- Job: hold the outer ring of a wrist joint's crossed roller bearing in its housing, and carry the lip seal that closes the joint.
- Datum: the outer face of that bearing ring, positive outward.
- Bearing ring: 65 mm outside, 52.5 mm inside. Its width varies by up to 0.1 mm.
- Housing: 77 mm bore, with a floor at −0.4 that has eight M2.5 threads on a 70.4 mm circle, first at 22.5°. Screws are M2.5 x 8 cap screws. The housing ends at +3.5.
- On that end lies a flat rubber band, 77 mm inside and 1 mm thick, which needs centring.
- Seal: 50 x 58 x 4 mm, put in from outside. It runs on a 50 mm track that reaches from 0 to +5.
- The next link turns past at +5 and must not be touched.
- Load: 50 N m of tilting moment on the bearing. Dust and splashes outside, grease inside.
- 3,000 a year.

What matters most is that the ring presses on the bearing and on nothing else. The housing's floor lies 0.4 mm lower, so even a bearing 0.1 mm under width is clamped, and nobody has to fit shims.

The ring is 76.9 mm across and 4.5 mm high. That leaves 0.5 mm to the turning link and lets it stand 1 mm out of the housing, where it centres the rubber band. The seal's seat is 58 mm wide and 4 mm deep, and ends on a 0.5 mm lip with a 56 mm bore, so the seal is simply pushed in until it stops.

A tilting moment of 50 N m pulls the most loaded screw with 4 x 50 / (8 x 0.0704) = 355 N. That is light work for M2.5. Counterbores 2.7 mm deep sink the heads and leave 1.8 mm of steel under them. C45 is chosen for that thin section. The ring is turned, then drilled.

The part in CadQuery (millimetres):

```python
"""Wrist clamp ring. The brief's datum, the outer face of the bearing ring, lies at z = 2 here, and outward is -z."""

import cadquery as cq

SEAM = 3  # from a drive's datum to the face of the link on its output
CLEARANCE = {2: 2.4, 2.5: 2.9, 3: 3.4, 4: 4.5, 5: 5.5, 6: 6.6, 8: 9}
COUNTERBORE = {2.5: 5, 3: 6}
SEAT_PLAY = 0.1

# Output bearing with an O-ring round it, clamp ring and lip seal
roller_z = 2
clamp_d, clamp_z = 77, -SEAM + 0.5
clamp_screw, clamp_n, clamp_r = (2.5, 8), 8, 35.2  # screws are (diameter, length)
clamp_seat = clamp_z + clamp_screw[0] + 0.2
seal = (50, 58, 4)

# The lip seal goes in from outside, up to a shoulder.
r, seat, shoulder = (clamp_d - SEAT_PLAY) / 2, seal[1] / 2, clamp_z + seal[2]
clamp_section = [
    (seat, clamp_z),
    (r, clamp_z),
    (r, roller_z),
    (seat - 1, roller_z),
    (seat - 1, shoulder),
    (seat, shoulder),
]

clamp_ring = (
    cq.Workplane("XZ")
    .polyline(clamp_section)
    .close()
    .revolve(360, (0, 0), (0, 1))
    .faces("<Z")
    .edges()
    .chamfer(0.3)
    .faces(">Z")
    .edges(cq.selectors.RadiusNthSelector(-1))
    .chamfer(0.3)
)

clamp_ring = (
    clamp_ring.faces("<Z")
    .workplane(origin=(0, 0, 0))
    .polarArray(clamp_r, 180 / clamp_n, 360, clamp_n)
    .cboreHole(CLEARANCE[clamp_screw[0]], COUNTERBORE[clamp_screw[0]], clamp_seat - clamp_z)
)

result = clamp_ring
```
